A bridge across the frame is wanted, just under the roof of a sweeping robot. It holds up the roof's front and carries both hinges of the front cowl.

Origin: on the middle line, level with the tops of the two frame rails; x points forward.
- Rails: M5 threads at x ±40, y ±262.5. The rails are 25 wide.
- Hinge leaves: seat at height 135, M5 screws at x 48, y ±105 and ±135. Each hinge has 5 N m of friction and may see 150 N when someone pulls at the open cowl.
- Two 25 mm round blocks under the roof end at height 135, x −40, y ±110. Each takes a 4.2 mm screw from below.
- Two antenna leads with their plugs come down at x −18, y 0.
- The roof's inside is 235 to each side at height 135, and wider below.

Shielded from rain, but damp. 300 a year.

One folded hat of 2 mm sheet reaches from rail to rail: feet on the rails, legs leaning inward to follow the roof's shoulders, and a flat top 330 mm wide at height 135. It is 120 mm long in the driving direction. The hinges' friction turns about a crosswise axis, so it loads the legs edgewise, where they are stiff.

A pull of 150 N at each hinge acts 45 mm from the top's bend. Beside the leads' hole that gives 150 × 45 / (92 × 2² / 6) = 110 MPa, fine for S235.

The laser cuts all holes before folding. Feet have 6.5 mm holes for M5, as four folds add up their errors. The hinge holes are 6.4 mm for clinch nuts, so the hinges are screwed on from above alone. The blocks' screws pass 5.5 mm holes, and the leads a 28 mm hole with a grommet. Zinc plating keeps off rust.

The model, in FreeCAD:

```python
"""Hinge carrier."""

import math

import FreeCAD as App
import Part
from FreeCAD import Vector


def corners(long, wide, at=(0, 0)):
    """The corners of a rectangle."""
    return [(at[0] + i * long / 2, at[1] + j * wide / 2) for i in SIDES for j in SIDES]


SIDES = (-1, 1)
CLEAR = {3: 3.4, 4: 4.5, 5: 5.5, 6: 6.6, 8: 9, 10: 11}  # ISO 273 clearance holes
CLINCH_HOLE = {5: 6.4, 6: 8.7}
FAR = 1500  # reach of a cut that goes through everything
ANTENNA_X = 262
TUBE = 25
SHEET = 2
POST_Y = 262.5
TOP_Z = 925
CARRIER_X, CARRIER_Z, CARRIER_LONG, CARRIER_SCREWS = (-80, 280), 1060, 120, corners(80, 2 * POST_Y)
BLOCK_Y = 110
BLOCK_X = (20, -40)
HINGE_Y = 120
COWL_HINGE_X = CARRIER_X[1] + CARRIER_LONG / 2 + 8
HINGE_FIXED = [(-20, side * 15) for side in SIDES]
GROMMET_HOLE = 28


def holes(d, points):
    """Feature: holes right through, along z."""
    return [Part.makeCylinder(d / 2, 2 * FAR, Vector(x, y, -FAR)) for x, y in points]


def folded(points, t, long):
    """Feature: sheet folded along a middle line in y, z, with an inner radius of one thickness, or one and a half from 5 mm up, centred on x = 0."""
    radius = 1.5 * t if t < 5 else 2 * t
    line = [Vector(-long / 2, y, z) for y, z in points]
    ways = [(b - a).normalize() for a, b in zip(line, line[1:])]
    normals = [Vector(1, 0, 0).cross(way) for way in ways]

    skins = []
    for s in (-t / 2, t / 2):
        skin = []
        start = line[0] + normals[0] * s
        for p, a, b, m, n in zip(line[1:-1], ways, ways[1:], normals, normals[1:]):
            half_turn = a.getAngle(b) / 2
            reach = radius * math.tan(half_turn)
            middle = p + (b - a).normalize() * (radius / math.cos(half_turn) - radius)
            bend_start = p - a * reach + m * s
            bend_middle = middle + (m + n).normalize() * s
            bend_end = p + b * reach + n * s
            skin.append(Part.LineSegment(start, bend_start).toShape())
            skin.append(Part.Arc(bend_start, bend_middle, bend_end).toShape())
            start = bend_end
        skin.append(Part.LineSegment(start, line[-1] + normals[-1] * s).toShape())
        skins.append(skin)

    # the two cut edges of the sheet
    first, last = [
        Part.LineSegment(p - n * (t / 2), p + n * (t / 2)).toShape()
        for p, n in ((line[0], normals[0]), (line[-1], normals[-1]))
    ]

    section = Part.Face(Part.Wire(skins[0] + [last] + skins[1][::-1] + [first]))
    return section.extrude(Vector(long, 0, 0))


def hat(half_top, half_foot, high, half_base=None):
    """The middle line of a hat section."""
    base = half_base or half_top
    return [(-half_foot, 0), (-base, 0), (-half_top, high), (half_top, high), (base, 0), (half_foot, 0)]


block_x = BLOCK_X[1]
hole = CLINCH_HOLE[5]
fixings = [(COWL_HINGE_X - CARRIER_X[1] + x, side * HINGE_Y + y) for x, y in HINGE_FIXED for side in SIDES]
cable_way = (ANTENNA_X - CARRIER_X[1], 0)

carrier = folded([(y, z + SHEET / 2) for y, z in hat(165, POST_Y + TUBE / 2, CARRIER_Z - TOP_Z - SHEET, 238)], SHEET, CARRIER_LONG)
carrier = carrier.cut(
    holes(CLEAR[5] + 1, CARRIER_SCREWS)
    + holes(CLEAR[5], [(block_x, side * BLOCK_Y) for side in SIDES])
    + holes(hole, fixings)
    + holes(GROMMET_HOLE, [cable_way])
)

result = carrier
Part.show(result)
```
